- Closes a robot vacuum's mains-powered dock from below and carries its power supply. The dock weighs about 2.7 kg.
- Datum: the dock's middle on the floor, front −y, mm.
- Base shell: inside 260.8 wide; rear wall y 85.4; front hollow, radius 202.4, reaching y −5.6 in the middle.
- Screw points in the shell face down at z 112: (±92, −2) and (±100, 72), for 2.9 mm screws.
- Power supply: holes at (81 ± 34.95, 35 ± 22.25), board underside at z 12.
- An air duct runs across inside, its underside at z 28, y 30 to 60; it needs support.
- A cord notch in the right-hand side wall (+x), y 72 to 80, is open up to z 22. No finger or pin may reach live parts through it.
- The mains inlet slides up into a slot in the shell's rear wall, x 48 to 76, which is open at the bottom. Its underside is at z 9.1, and only this piece keeps it from dropping out.
- Rubber feet 1.5 thick go underneath.
- 230 V inside; 100,000 a year.

Mains parts lie right above this piece, so it is flame-retardant ABS, injection moulded as a shallow tray. The floor is 2.8 mm thick, from z 1.5 to 4.3, and a 2.2 mm rim up to z 9 sits 0.3 mm inside the shell's wall. At the back the rim also holds the mains inlet up in its slot, with 0.1 mm of play.

The shell's screw points are 108 mm above the tray's floor. I bring the tray to them with four hollow posts. The screws go in through the posts and bear on 2 mm seats at z 110. The walls are about 1.7 mm thick all the way, because bore and outside taper together. The price is a long screwdriver on the line.

Four short posts hold the supply at z 12, well off the floor. Two ribs up to z 28 carry the air duct.

Behind the cord notch stands a closed niche with a 2 mm roof and 2 mm walls at its front and inner side. Its rear wall runs into the shell's rounded corner: it is only about 1 mm thick at the root and thins to a sharp edge, which must be blunted to about 0.5 mm before the mould is made. The shell, about 0.3 mm behind, backs this wall. The cord can lie in it, but nothing pushed in there gets any further. All this stands up from the floor, so the mould opens straight.

CAD program (build123d, mm):

```python
"""Dock bottom."""

import math
from build123d import *

WALL = 2
DRAFT = 0.6
SCREW = {"pilot": 2.3, "clear": 3.2, "boss": 6.2}  # thread-forming 2.9
DOCK_W = 270
DOCK_D = 180
DOCK_CORNER = 34
DOCK_BOW = 300
BASE_Z = (1.5, 126)
DOCK_DRAFT = 0.55
HOLLOW_R, HOLLOW_Y, HORN_R = 200, -8, 22
RISER_Y = (30, 60)
BASE_T = 2.4
BOTTOM_SCREWS = [(s * x, y) for x, y in ((92, -2), (100, 72)) for s in (1, -1)]
SUPPLY, SUPPLY_HOLES = (81, 35), [(x, y) for x in (-34.95, 34.95) for y in (-22.25, 22.25)]
CORD_NOTCH = (72, 80, 22)


def join(*solids):
    add(list(solids))


def cut(*solids):
    add(list(solids), mode=Mode.SUBTRACT)


def lean(height, draft=DRAFT):
    return abs(height) * math.tan(math.radians(draft))


def rounded(shape, corners):
    """Rounds the corners nearest to each (x, y, radius)."""
    for x, y, r in corners:
        shape = shape.fillet_2d(r, [shape.vertices().sort_by_distance((x, y, 0))[0]])
    return shape


def outline(points):
    """A polygon through (x, y) or (x, y, corner radius)."""
    return rounded(Face(Wire.make_polygon([p[:2] for p in points])), [p for p in points if len(p) > 2 and p[2]])


def rect(x0, x1, y0, y1, r=0):
    (x0, x1), (y0, y1) = sorted((x0, x1)), sorted((y0, y1))
    return outline([(x0, y0, r), (x1, y0, r), (x1, y1, r), (x0, y1, r)])


def disc(r, x=0, y=0):
    return Face(Wire.make_circle(r, Plane((x, y, 0))))


def slab(sketch, z0, z1, draft=DRAFT):
    """Extrudes a sketch that has its true size at z0 and narrows by the draft toward z1."""
    solid = Solid.extrude(Pos(0, 0, z0) * sketch.faces()[0], (0, 0, z1 - z0))
    if not draft:
        return solid
    sides = [f for f in solid.faces() if abs(f.normal_at().Z) < 0.5]
    return solid.draft(sides, Plane((0, 0, z0), z_dir=(0, 0, z1 - z0)), draft)


def block(x0, x1, y0, y1, z0, z1, r=0, draft=DRAFT):
    return slab(rect(x0, x1, y0, y1, r), z0, z1, draft)


def post(x, y, d, z0, z1):
    """A drafted round post, d across at z0."""
    return Solid.make_cone(d / 2, d / 2 - lean(z1 - z0), abs(z1 - z0), Plane((x, y, z0), z_dir=(0, 0, z1 - z0)))


def boss(x, y, d, z0, z1):
    """A drafted round post, d across at its tip z1."""
    return post(x, y, d + 2 * lean(z1 - z0), z0, z1)


def rod(a, b, d):
    return Solid.make_cylinder(d / 2, math.dist(a, b), Plane(a, z_dir=Vector(b) - Vector(a)))


def pin(x, y, d, z0, z1):
    return rod((x, y, min(z0, z1)), (x, y, max(z0, z1)), d)


def dock_plan(inset=0):
    reach = DOCK_BOW - DOCK_W / 2
    shape = disc(DOCK_BOW - inset, reach) & disc(DOCK_BOW - inset, -reach) & rect(-200, 200, inset - DOCK_D / 2, DOCK_D / 2 - inset)
    return rounded(shape.faces()[0], [(sx * 120, sy * 90, DOCK_CORNER - inset) for sx in (1, -1) for sy in (1, -1)])


def base_plan(inset=0):
    shape = dock_plan(2.2 + inset) - disc(HOLLOW_R + inset, 0, HOLLOW_Y - HOLLOW_R)
    return rounded(shape.faces()[0], [(s * 126, HOLLOW_Y - 45, HORN_R - inset) for s in (1, -1)])


low = BASE_Z[0]
with BuildPart() as bottom:
    join(slab(base_plan(BASE_T + 0.3), 9, low))
    cut(slab(base_plan(BASE_T + 2.5), 9, 4.3))
    join(*[boss(x, y, 9.4, 3, 112) for x, y in BOTTOM_SCREWS], *[boss(SUPPLY[0] + x, SUPPLY[1] + y, SCREW["boss"], 3, 12) for x, y in SUPPLY_HOLES])
    join(*[block(x - 1.1, x + 1.1, RISER_Y[0], RISER_Y[1] - 15, 3, 28) for x in (-70, 10)])
    y0, y1, top = CORD_NOTCH  # a closed niche behind the notch keeps fingers and pins from the mains parts
    join(block(107.5, 150, y0 - WALL, y1 + WALL, 3, top + WALL) & slab(base_plan(BASE_T + 0.35), 9, 40, DOCK_DRAFT) + slab(base_plan(BASE_T + 0.5), 9, 3))
    cut(block(109.5, 150, y0, y1, 1, top))
    cut(*[post(x, y, 8.3, low, 110) for x, y in BOTTOM_SCREWS], *[pin(x, y, SCREW["clear"], 100, 113) for x, y in BOTTOM_SCREWS])
    cut(*[pin(SUPPLY[0] + x, SUPPLY[1] + y, SCREW["pilot"], 3.3, 13) for x, y in SUPPLY_HOLES])

result = bottom.part
```
